Four of these let a crane lift a 2 t rail cart by round slings, and let a tractor drag it when it is dead. Each stands out square from the cart's side plate, which is 10 mm thick and has a 36 mm hole for it. The plate's outer face is the datum.

The sling is up to 40 mm wide and must not slip off the end. A stiff cart may hang on two pins only, so count on 10 kN upward on one pin, anywhere along the sling's seat. Stay within 80 mm of the plate, because the cart passes between columns. The pin stays on for good and gets painted with the frame. 400 a year.

I turn it in one piece from S235 bar, which welds to the side plate without trouble.

A 35.6 mm shank fills the plate's thickness, with 0.4 mm of play in the hole, so the pin finds its own place before welding. A shoulder sets it square against the outer face. The neck is 44 mm thick and 45 mm long, which seats the 40 mm sling. A head 60 mm across and 10 mm thick keeps the sling on, and the pin ends 55 mm out.

The worst pull is at the neck's far end: 10 kN x 45 mm = 450 N m. On the neck that is 54 MPa, and on the thinner shank, if it took everything alone, 102 MPa. Both are well under the 215 MPa yield strength of S235 in bar this thick. The free edges have 1 mm chamfers.

CAD program (CadQuery, mm):

```python
"""Lifting pin."""

import cadquery as cq

PLATE = 10
LIFT_HOLE = 36
LIFT_PIN = [-PLATE, (LIFT_HOLE - 0.4, 0), (44, 45), (60, 55)]  # a turned outline: where it starts, then (diameter, up to)
EDGE = 1.0

# Half the section of the turned outline, from the axis out, each step chamfered at its foot
start, *steps = LIFT_PIN
points = [(0, start)]
for d, to in steps:
    points += [(d / 2 - EDGE, start), (d / 2, start + EDGE), (d / 2, to)]
    start = to
points.append((0, start))

pin = (
    cq.Workplane("XZ")
    .polyline(points)
    .close()
    .revolve(360, (0, 0, 0), (0, 1, 0))
    .faces(">Z")
    .edges()
    .chamfer(EDGE)
)

result = pin
```
